- A floor on top of a vehicle's rear frame, carrying the pumps. Sizes run back from the front bulkhead's front face, and sideways from the centre line.
- Below: bulkhead, and two rails 450 to 480 mm out. Above: side walls whose outer faces are 622 mm out. A cross wall stands at 1,665 mm.
- Two motor-pump sets, 495 kg each, centred 305 mm out and 1,130 back. Feet: four M20 on 406 × 349. Their 550 mm flanges, 50 mm thick in all, dip 25 mm below the feet near 787 back.
- Valve bank: four M12 on 240 × 520, centred at 295.
- A brake hose passes down at 730, on the centre line.
- A pump 104 mm wide, with hoses, crosses the floor's level from 1,540 to the rear.
- Wet, shaken by travel. 60 a year.

One plate ties the rails and bulkhead together and gives both pump sets a common seat. It is 1,244 mm wide, out to the side walls, and 1,660 mm long, which leaves 5 mm to the cross wall.

I choose 20 mm S355. That gives the M20 feet one diameter of thread in the plate itself, so no nuts are needed underneath, where the rails and axle make them hard to reach. The valve bank's M12 holes are tapped too.

The motor flanges would foul a plain plate. At foot level a 550 mm flange centred 250 mm up is 229 mm wide, so each gets a 260 × 80 slot.

At the rear, a notch 200 mm wide and 210 mm deep lets the pump through, with 48 mm on each side of its body for hoses. A 70 mm hole passes the brake hose. All openings are cut with the outline.

The model, in build123d:

```python
"""Rear deck. Y runs forward from the vehicle's centre hinge, which lies 900 mm ahead of the bulkhead's front face; Z runs up from the plate's underside."""

from math import acos, sin, tan
from build123d import *

DECK = 20
REAR_AXLE_Y = -1630
BAY_X = 622
REAR_FACE_Y = -900
JACKS_Y = {"front": 2695, "rear": -2465}
JACK_PAD = 100
JACK_WALL_Y = JACKS_Y["rear"] - JACK_PAD
GEARBOX_Y = -2330
PACK_X = 305
PACK_Y = -2030
PACK_FEET = (406, 349)
PACK_FLANGE = 343
CARRIER_PUMP_Y = -2610
VALVE_FEET = (240, 520)
CARRIER_VALVE_Y = -1195


def grid(dx, dy, centre=(0, 0)):
    return [(centre[0] + i * dx / 2, centre[1] + j * dy / 2) for i in (-1, 1) for j in (-1, 1)]


def add_face(edges, mode):
    face = Face(Wire(edges))
    add(face if face.normal_at().Z > 0 else -face, mode=mode)


def outline(*corners, mode=Mode.ADD):
    """A closed outline in the open sketch; a third number rounds that corner."""
    points, runs = [Vector(c[0], c[1]) for c in corners], []
    for k, (corner, p) in enumerate(zip(corners, points)):
        if len(corner) == 2:
            runs.append([p])
            continue
        a, b = (points[k - 1] - p).normalized(), (points[(k + 1) % len(points)] - p).normalized()
        half, r = acos(a.dot(b)) / 2, corner[2]
        runs.append([p + a * (r / tan(half)), p + (a + b).normalized() * (r / sin(half) - r), p + b * (r / tan(half))])
    edges = []
    for k, run in enumerate(runs):
        edges.append(Edge.make_line(runs[k - 1][-1], run[0]))
        if len(run) == 3:
            edges.append(Edge.make_three_point_arc(*run))
    add_face(edges, mode)


def panel(u0, u1, v0, v1, r=0, mode=Mode.ADD):
    outline(*((u, v, r) if r else (u, v) for u, v in ((u0, v0), (u1, v0), (u1, v1), (u0, v1))), mode=mode)


def window(u0, u1, v0, v1, r):
    panel(u0, u1, v0, v1, r, Mode.SUBTRACT)


def holes(d, spots=((0, 0),)):
    with Locations(*spots):
        Circle(d / 2, mode=Mode.SUBTRACT)


def mirrored(spots):
    return [(side * u, v) for u, v in spots for side in (-1, 1)]


PACK_BOLTS = mirrored(grid(*PACK_FEET, (PACK_X, PACK_Y)))

with BuildPart() as part:
    with BuildSketch():
        panel(-BAY_X, BAY_X, JACK_WALL_Y + 5, REAR_FACE_Y)
        holes(20, PACK_BOLTS)
        holes(12, grid(*VALVE_FEET, (0, CARRIER_VALVE_Y)))
        holes(70, [(0, REAR_AXLE_Y)])  # brake hose
        window(-100, 100, CARRIER_PUMP_Y, GEARBOX_Y - DECK, 20)
        with Locations(*mirrored([(PACK_X, PACK_Y + PACK_FLANGE)])):
            RectangleRounded(260, 80, 15, mode=Mode.SUBTRACT)
    extrude(amount=DECK)

result = part.part
```
